Six thousand of these a year carry the fingers of an air gripper in dry indoor air, each sliding 4.2 mm outward from closed. Measured from the sole and the gripper's axis, the body's radial T-slot is 16.3 x 6.5 mm for the foot and 8 mm wide above it, between lips whose lower edges are chamfered 0.6 mm, out to radius 31; the finger needs a seat 8 h9 wide at height 15, with two M4 screws 12 mm apart and a 3 mm key midway at radius 20.5, and presses with 156 N 30 mm above it. The drive is a cam whose greased T-slot, 8.3 x 2.6 mm under 2.5 mm lips with a 4.4 mm throat and 0.5 mm root radii, leans inward going up at 40 degrees to the axis, its floor at radius 7.6 at sole height when closed; a fixed cover lies above height 11 inside radius 9.6.

The finger's push, 45 mm above the sole, tilts the jaw, so the section is an inverted T with a 16 mm foot under the body's lips. The 7.97 mm web serves as both guide and finger seat.

C45 is milled from flat bar, hardened, ground on the sliding faces and blackened. The T-head is cut with the jaw held at its slope.

The head is 2.45 mm thick, which leaves 0.15 mm of play in the cam. Its neck is 3 mm wide in the 4.4 mm throat, with 0.5 mm root radii because the closing pull bends it there. Chamfers of 0.5 mm on the head's back edges clear the cam's own radii.

Inside radius 10 the top drops to 10.6 mm, so the nose passes under the cover. Chamfers on nose and flange tips lead the jaw into its slots. The pad is 21 mm long, centred on the finger's key.

The part in CadQuery (millimetres):

```python
"""Jaw. The sole lies on z = 0, and x is the radius of the closed jaw."""

import math
import cadquery as cq

BODY_D = 62
EDGE = 0.3
M4 = (4, 0.7)
DRILL_POINT = 118
MOUTH = 0.4  # a tapped hole's countersink is so much wider than its thread
BORE_FLOOR = 28.5
WALL = 2
POCKET_Z = BORE_FLOOR + WALL
WEDGE_ANGLE = 40
WEDGE_FLOOR, TEE_H, LIP_H = 6.8, 2.6, 2.5
NECK_W = 3
HOOK_R = 0.5  # roots of the cam's lips and of the T-head; the T-head's back edges are chamfered as much
WEDGE_PLAY, SHOULDER_GAP = 0.15, 0.2
WEDGE_LIP, WEDGE_TOP = WEDGE_FLOOR + TEE_H, WEDGE_FLOOR + TEE_H + LIP_H
TEE_FACE, TEE_BACK, SHOULDER = WEDGE_FLOOR + WEDGE_PLAY / 2, WEDGE_LIP - WEDGE_PLAY / 2, WEDGE_TOP + SHOULDER_GAP
WEDGE_RATIO = math.tan(math.radians(WEDGE_ANGLE))
SOLE_Z, JAW_H, JAW_END, PAD_L = 32, 15, BODY_D / 2, 21
WEB_W, FOOT_W, FOOT_H, ROOT_R = 8, 16, 6.5, 0.5
SLIDE_PLAY = 0.03
JAW_W, FOOT_TOP = WEB_W - SLIDE_PLAY, FOOT_H - SLIDE_PLAY  # the finger's seat is 8 h9
FINGER_PITCH, FINGER_THREAD, FINGER_DRILL = 12, 8, 10  # two M4 screws hold a finger
CROSS_W, CROSS_DEPTH = 3, 2  # H9 slot for the finger's tongue
NOSE_R, NOSE_H = 3, 10.6  # under the centre plate
NOSE_LEAD = 0.8  # leads the web into the body and the T-head into the cam
FLANGE_LEAD = 0.5  # leads the flanges under the body's lips
FLANGE_RUN_OUT, FLANGE_CLEAR = 2.5, 0.1  # that cut's round end, and its gap to the web
PAD_START, PAD_MID = JAW_END - PAD_L, JAW_END - PAD_L / 2
FINGER_HOLES = [PAD_MID + side * FINGER_PITCH / 2 for side in (-1, 1)]


def point_length(d):
    return d / 2 / math.tan(math.radians(DRILL_POINT / 2))


def tap_drill(thread):
    return thread[0] - thread[1]


def wedge_plane(z=0):
    """Its z is square to the wedge and its x runs down the slope; z is the height of the cam's back."""
    a = math.radians(WEDGE_ANGLE)
    return cq.Plane(origin=(0, 0, z), xDir=(math.sin(a), 0, -math.cos(a)), normal=(math.cos(a), 0, math.sin(a)))


def wedge_run(level, z):
    """How far down the slope a level of the wedge is z above the cam's back."""
    return level * WEDGE_RATIO - z / math.cos(math.radians(WEDGE_ANGLE))


def flange_lead():
    """On a jaw's shoulder: the inner end of the cut that blunts a flange's tip, and the cut's depth."""
    tip = wedge_run(SHOULDER, SOLE_Z + FOOT_TOP - POCKET_Z)
    return (tip + FLANGE_LEAD - FLANGE_RUN_OUT / 2, JAW_W / 2 + FLANGE_CLEAR + FLANGE_RUN_OUT / 2), FLANGE_LEAD / WEDGE_RATIO + FLANGE_CLEAR


def tapped_hole(thread, depth, drilled):
    """A blind tapped hole below z = 0, with its countersink and the drill's point."""
    r, core = thread[0] / 2, tap_drill(thread) / 2
    top = (thread[0] + MOUTH) / 2
    return (
        cq.Workplane("XZ")
        .polyline([(0, 0), (0, -drilled - point_length(2 * core)), (core, -drilled), (core, -depth), (r, -depth), (r, r - top), (top, 0)])
        .close()
        .revolve(360, (0, 0, 0), (0, 1, 0))
    )


def jaw_plan():
    """A jaw from above: tapered toward the nose, with the corners of its outer end broken."""
    return (
        cq.Workplane("XY", origin=(NOSE_R, 0, 0))
        .box(JAW_END - NOSE_R, FOOT_W, JAW_H, centered=(False, True, False))
        .edges("|Z and <X")
        .chamfer((FOOT_W - JAW_W) / 2 + NOSE_LEAD)
        .edges("|Z and >X")
        .chamfer(EDGE)
    )


wedge = wedge_plane(POCKET_Z - SOLE_Z)

# Inverted T section
web = cq.Workplane("XY", origin=(NOSE_R, 0, 0)).box(JAW_END - NOSE_R, JAW_W, JAW_H, centered=(False, True, False))
roots = cq.selectors.BoxSelector(
    (NOSE_R, -JAW_W / 2 - ROOT_R, FOOT_TOP - ROOT_R), (JAW_END, JAW_W / 2 + ROOT_R, FOOT_TOP + ROOT_R)
)
jaw = (
    cq.Workplane("XY", origin=(NOSE_R, 0, 0))
    .box(JAW_END - NOSE_R, FOOT_W, FOOT_TOP, centered=(False, True, False))
    .edges("|X")
    .chamfer(EDGE)
    .union(web)
    .edges("|X")
    .edges(roots)
    .fillet(ROOT_R)
    .faces("<Z")
    .edges(">X")
    .chamfer(EDGE)
    .intersect(jaw_plan())
)

# Step under the centre plate, cross slot, and the edges of the two pads
step = cq.Workplane("XY", origin=(0, 0, NOSE_H)).box(PAD_START, FOOT_W, JAW_H, centered=(False, True, False))
cross = cq.Workplane("XY", origin=(PAD_MID, 0, JAW_H - CROSS_DEPTH)).box(
    CROSS_W, FOOT_W, CROSS_DEPTH, centered=(True, True, False)
)
jaw = jaw.cut(step).cut(cross).faces(">Z").edges().chamfer(EDGE)
for x in FINGER_HOLES:
    jaw = jaw.cut(tapped_hole(M4, FINGER_THREAD, FINGER_DRILL).translate((x, 0, JAW_H)))

# Broken edges of the web's outer end
jaw = jaw.cut(
    cq.Workplane("XY", origin=(0, 0, FOOT_TOP + ROOT_R))
    .pushPoints([(JAW_END, side * JAW_W / 2) for side in (-1, 1)])
    .polygon(4, 2 * EDGE)
    .extrude(JAW_H)
)

# Sloping T-head: its face, the foot cut back beside it, and a groove with a round root each side for the cam's lips
jaw = jaw.cut(cq.Workplane(wedge).workplane(offset=TEE_FACE).rect(BODY_D, BODY_D).extrude(-TEE_FACE))
groove = (
    cq.Workplane(cq.Plane(origin=wedge.origin, xDir=wedge.yDir, normal=wedge.xDir))
    .moveTo(JAW_W / 2, 0)
    .lineTo(FOOT_W, 0)
    .lineTo(FOOT_W, SHOULDER)
    .lineTo(NECK_W / 2, SHOULDER)
    .lineTo(NECK_W / 2, TEE_BACK + HOOK_R)
    .tangentArcPoint((HOOK_R, -HOOK_R), relative=True)
    .lineTo(JAW_W / 2 - HOOK_R, TEE_BACK)
    .lineTo(JAW_W / 2, TEE_BACK - HOOK_R)
    .close()
    .extrude(BODY_D / 2, both=True)
)
jaw = jaw.cut(groove).cut(groove.mirror("XZ"))

# Lead-ins on the tips of the flanges
(x, y), depth = flange_lead()
jaw = jaw.cut(
    cq.Workplane(wedge)
    .workplane(offset=SHOULDER)
    .pushPoints([(x, side * FOOT_W / 2) for side in (-1, 1)])
    .slot2D(FOOT_W - 2 * y + FLANGE_RUN_OUT, FLANGE_RUN_OUT, 90)
    .extrude(depth)
)

result = jaw
```
